In a robot vacuum, the duct from filter to fan is a moulding without a bottom, screwed down over the flat chassis floor. The joint must hold up to 10,000 Pa of suction, or the fan draws air from inside the body. Measured backward from a sill that closes the front end, the duct runs 58.8 mm. Over its outside it is 74 mm wide for the first 6 mm and 44 mm wide after that, with 2 mm walls. The lower edges of the walls stop 1 mm above the floor. Screw posts stand beside the duct, no nearer than 23.9 mm to its centreline. On each side a rib 1.8 mm thick, its middle 15.8 mm behind the sill, ties one post to the duct's wall; from 22.6 mm off the centreline outward it stands on the floor. 50,000 sets a year, laid in by hand.

Foam of 1.5 mm under a 1 mm gap is squeezed by a third, enough to take up small waves in two large mouldings without pushing the duct off its seat.

A seal is needed only under the walls, but a frame 2 to 3 mm wide would be limp and would stretch as it is laid. I cut one solid T instead. It keeps its shape in the hand and costs little more sheet.

The T is 59.3 mm long. Its stem is 45 mm wide, and its head 75 mm wide and 6.5 mm long, so it reaches 0.5 mm past the walls all round and forgives a slightly crooked placing. The stem still stays 1.4 mm clear of the screw posts. At the two ribs, though, a straight edge would have only 0.1 mm, so a crooked mat would get under a rib's foot and hold the duct up there. A notch 0.5 mm deep and 4 mm long at each rib makes that 0.6 mm; the foam there ends flush with the wall's outer face and still lies under its full 2 mm, or under 1.5 mm if the mat sits 0.5 mm to one side. The front edge butts against the sill, which shows the operator where it belongs.

The part in FreeCAD (millimetres):

```python
"""Duct mat. x points forward, from the middle of the mat's length; the sill is at x = MAT_L / 2. z points up from the chassis floor."""

import FreeCAD as App
import Part
from FreeCAD import Vector

SIDES = (1, -1)  # left, right
FAN_X = -102
DUCT_MOUTH_X = -60.2
PLENUM_HALF = 37
THIN_FOAM = 1.5
MAT_L, MAT_HALF, MAT_HEAD = (DUCT_MOUTH_X - 2) - (FAN_X - 19.5), (22.5, PLENUM_HALF + 0.5), 6.5  # under the fan duct
NOTCH_X, NOTCH_L, NOTCH_DEPTH = MAT_L / 2 - 15.8, 4, 0.5  # at the duct's ribs
MAT = [(x, s * y) for s in SIDES for x, y in [(-MAT_L / 2, MAT_HALF[0]), (MAT_L / 2 - MAT_HEAD, MAT_HALF[0]), (MAT_L / 2 - MAT_HEAD, MAT_HALF[1]), (MAT_L / 2, MAT_HALF[1])][::s]]


outline = Part.makePolygon([Vector(x, y, 0) for x, y in [*MAT, MAT[0]]])
mat = Part.Face(outline).extrude(Vector(0, 0, THIN_FOAM))
corners = [e for e in mat.Edges if abs(e.CenterOfMass.z - THIN_FOAM / 2) < 0.01]
mat = mat.makeFillet(0.5, corners)

for s in SIDES:  # keeps a crooked mat out from under the ribs
    corner = Vector(NOTCH_X - NOTCH_L / 2, s * MAT_HALF[0] - NOTCH_DEPTH, -THIN_FOAM)
    mat = mat.cut(Part.makeBox(NOTCH_L, 2 * NOTCH_DEPTH, 3 * THIN_FOAM, corner))

result = mat
Part.show(result)
```
